- Job: closes the rear end of a palletizer's low steel base, and lets air and a hand in. 150 a year.
- Datum: floor level, middle of the base.
- The base's sides stand 688 mm apart inside. The deck lies on top, its underside at 204 mm.
- Inside, a 10 mm floor plate meets it at 0 to 10 mm height and an 8 mm frame at 196 to 204 mm.
- Outside, two anchor brackets, 85 mm wide and 10 mm thick, meet it at floor level, 200 mm either side of the middle. Each may pull up with 0.5 kN.
- Two bought louvres, 150 mm square, centred 110 mm up and 200 mm either side. Each snaps into a 125 mm square opening, with barbs that catch 6 mm behind its face.
- Behind one louvre, air units are set and drained by hand.
- Dry packing hall.

This is a flat closing wall with two openings, so I laser-cut it from S235 plate and weld it in. It measures 688 x 204 mm and fills the space between the sides up to the deck.

The louvre's barbs set the thickness at 6 mm. That is also enough to weld to the 10 mm floor and brackets.

Both openings are 125 mm square. They leave 47.5 mm of plate below and 31.5 mm above, so the louvres' 150 mm faces clear the brackets and stop 19 mm short of the deck. A hand passes through to the air units.

Each anchor bracket sits directly opposite the inner floor plate. Its 0.5 kN therefore goes through the wall into the floor and hardly bends the wall. No holes are needed for screws, as everything else is welded or snapped in.

The model, in FreeCAD:

```python
"""Base rear, drawn lying flat: x runs across the base, y up from the plate's middle, which is 102 mm above the floor, and z outward from its inner face."""

import FreeCAD as App
import Part
from FreeCAD import Vector

BASE_W = 700
BASE_H = 210
PLATE_T = 6
DECK_T = 6
FRAME_TOP = BASE_H - DECK_T
INNER_W = BASE_W - 2 * PLATE_T
VENT_Y = 200
VENT_Z = 110
VENT = 150


def make_base_rear():
    plate = Part.makeBox(INNER_W, FRAME_TOP, PLATE_T, Vector(-INNER_W / 2, -FRAME_TOP / 2, 0))
    side = VENT - 25
    y = VENT_Z - FRAME_TOP / 2
    vents = [
        Part.makeBox(side, side, 3 * PLATE_T, Vector(x - side / 2, y - side / 2, -PLATE_T))
        for x in (-VENT_Y, VENT_Y)
    ]
    return plate.cut(vents)


result = make_base_rear()
Part.show(result)
```
